Enamelled wire must not touch the sharp steel edges of a small motor's stator. One of these parts goes on each end of the stator and keeps wire and steel apart, 10,000 a year.

- Stator: 21 mm long, eight poles 3.4 mm wide at 45 degrees. The slots lie between two octagons whose flats are 14.2 and 18.6 mm from the axis, with 0.3 mm corner radii.
- Each slot opens inward by 1.4 mm; the winding needle enters there and must stay free.
- Each pole gets 40 turns of 0.4 mm wire, which build up 2.9 mm thick over the stator's end.
- The shallower end cap leaves a hollow 6.5 mm deep, from 13.3 mm off the axis out to an octagon with flats at 19.2 mm.
- The coils run warm and pull tight while being wound.

Wire needs a lining in the slots, a seat over the poles and walls to stop it slipping off. All three can be one PA6 moulding, with the parting on the face that lies on the steel: walls on one side, skirts on the other.

The plate over the poles is 0.8 mm thick. Inner and outer walls rise to 4.5 mm, which is 0.8 above the finished coil and 2 short of the cap's floor. The skirts are 0.8 mm thick at their root, have 0.05 mm of play in the slots, and taper by half a degree to leave the mould and enter the steel. They are 10.2 mm long, so two of them line 20.4 of the 21 mm without meeting. The slot mouths are left open for the needle.

CAD program (CadQuery, mm):

```python
"""Insulator. One for each end of the stator: a plate over the poles, walls that keep the coils, and skirts that line the slots."""

import math

import cadquery as cq

POLES = 8
POLE_W, SHOE_R, YOKE_R, SLOT_R, MOUTH_W = 3.4, 14.2, 18.6, 0.3, 1.4  # the winding needle passes the slot's mouth
INSULATOR_T, INSULATOR_H, INSULATOR_PLAY, SKIRT_L, SKIRT_DRAFT = 0.8, 4.5, 0.05, 10.2, 0.5
LINED = INSULATOR_T + INSULATOR_PLAY
COIL_R = (SHOE_R + YOKE_R) / 2


def lean(height, draft):
    """How far a drafted side moves in over the height."""
    return abs(height) * math.tan(math.radians(draft))


def octagon(radius, height, draft=0):
    """One side faces each pole."""
    corner = 1 / math.cos(math.pi / POLES)
    return (
        cq.Workplane("XY")
        .polygon(POLES, 2 * radius * corner)
        .workplane(offset=height)
        .polygon(POLES, 2 * (radius - lean(height, draft)) * corner)
        .loft(ruled=True)
        .rotate((0, 0, 0), (0, 0, 1), 180 / POLES)
    )


def room(inset, corner_r, z):
    """The outline of the room between the first two poles."""
    inner, outer, side = SHOE_R + inset, YOKE_R - inset, POLE_W / 2 + inset
    step = 2 * math.pi / POLES
    c, s, t = math.cos(step), math.sin(step), math.tan(step / 2)
    points = [
        (inner, side),
        (outer, side),
        (outer, outer * t),
        (outer * c + side * s, outer * s - side * c),
        (inner * c + side * s, inner * s - side * c),
        (inner, inner * t),
    ]
    outline = cq.Wire.makePolygon([cq.Vector(x, y, z) for x, y in points], close=True)
    return outline.fillet2D(corner_r, outline.Vertices())


def slots(inset, height, draft=0):
    """The rooms between the poles."""
    move = lean(height, draft)
    slot = cq.Solid.makeLoft(
        [room(inset, SLOT_R, 0), room(inset + move, SLOT_R - move, height)], True
    )
    return (
        cq.Workplane("XY")
        .polarArray(0, 0, 360, POLES)
        .eachpoint(lambda loc: slot.moved(loc))
        .combine()
    )


def mouths(height, draft=0):
    length = 2 * (COIL_R - SHOE_R) + 1
    start, end = MOUTH_W / 2, MOUTH_W / 2 - lean(height, draft)
    mouth = (
        cq.Workplane("YZ", origin=(SHOE_R - length / 2, 0, 0))
        .polyline([(-start, 0), (start, 0), (end, height), (-end, height)])
        .close()
        .extrude(length)
        .val()
    )
    return (
        cq.Workplane("XY")
        .polarArray(0, 180 / POLES, 360, POLES)
        .eachpoint(lambda loc: mouth.moved(loc))
        .combine()
    )


plate = (
    octagon(YOKE_R + 0.2, INSULATOR_T)
    .cut(octagon(SHOE_R - 0.2, INSULATOR_T))
    .cut(slots(LINED, INSULATOR_T))
    .cut(mouths(INSULATOR_T))
)

yoke_wall = octagon(YOKE_R + 0.2, INSULATOR_H, SKIRT_DRAFT).cut(
    octagon(YOKE_R - LINED, INSULATOR_H, -SKIRT_DRAFT)
)
shoe_walls = (
    octagon(SHOE_R + LINED, INSULATOR_H, SKIRT_DRAFT)
    .cut(octagon(SHOE_R - 0.2, INSULATOR_H, -SKIRT_DRAFT))
    .cut(mouths(INSULATOR_H, -SKIRT_DRAFT))
)

skirts = (
    slots(INSULATOR_PLAY, -SKIRT_L, SKIRT_DRAFT)
    .cut(slots(LINED, -SKIRT_L, -SKIRT_DRAFT))
    .cut(mouths(-SKIRT_L, -SKIRT_DRAFT))
)

result = plate.union(yoke_wall).union(shoe_walls).union(skirts)
```
